A small robot's casters hang from two bridges over notches in its floor plate. This part fills the gap between bridge and plate on one side of a notch. Four are needed a year, and one shape must serve all four corners.

Sizes in mm from the robot's centre, for the front right corner:
- The notch is 62 wide and runs from 60 ahead to the plate's rim at radius 105.
- The bridge is 74 wide, starts 16 ahead and ends at radius 99. Its underside is 6 above the plate.
- One M3 screw passes through plate and bridge, 26 aside and 21 ahead.
- The caster, 80 ahead, needs 46 clear across. At the rear, a spring 22 wide runs along the middle, and the bridge has a slot for the battery's strap on each side, from 52.4 to 71.6 behind the centre and out to 19.7 aside, which must stay open.
- The ball pushes up with 10 N in hard braking, shared by two of these parts.

The part has to support the bridge along the notch and surround a screw that lies further inboard. That makes an L. Beside the notch it is a strip 6 mm wide, from the notch's edge to the bridge's edge. Behind the notch it widens to 17 mm, reaching in to 20 mm from the centre line, which gives the 3.4 mm screw hole wood all round and stays clear of the rear spring and, by 0.3 mm, of the strap's slot.

It is routed from 6 mm plywood, whose thickness sets the gap. The inner corner has a 3.5 mm radius for the cutter. Both faces are plain, so the same piece turned over serves the other side. Glue over about 900 mm² and the screw hold far more than the 5 N that each part sees.

CAD program (OpenSCAD, mm):

```openscad
// Riser. A strip beside the notch; it widens behind it for the bridge's screw.

$fn = 96;
eps = 0.01;

THICK = 6;
CLEAR = 3.4;  // clearance hole for an M3 thread
NOTCH_W = 62;
NOTCH_Y = 60;
BRIDGE_W = 74;
BRIDGE_Y = 16;
RISER_END = 97;
RISER_X = 20;
BOARD_Y = -51;
BOARD_HOLES = [52, 60];

inner = NOTCH_W / 2;
outer = BRIDGE_W / 2;

module plan() {
    // fillet in the inner corner, behind the notch
    offset(r = -3.5) offset(delta = 3.5)
        polygon([
            [inner, -RISER_END],
            [outer, -RISER_END],
            [outer, -BRIDGE_Y],
            [RISER_X, -BRIDGE_Y],
            [RISER_X, -NOTCH_Y + 4],
            [inner, -NOTCH_Y + 4]
        ]);
}

module riser() {
    difference() {
        linear_extrude(THICK) plan();
        // the board's right rear hole
        translate([BOARD_HOLES[0] / 2, BOARD_Y + BOARD_HOLES[1] / 2, -eps])
            cylinder(d = CLEAR, h = THICK + 2 * eps);
    }
}

riser();
```
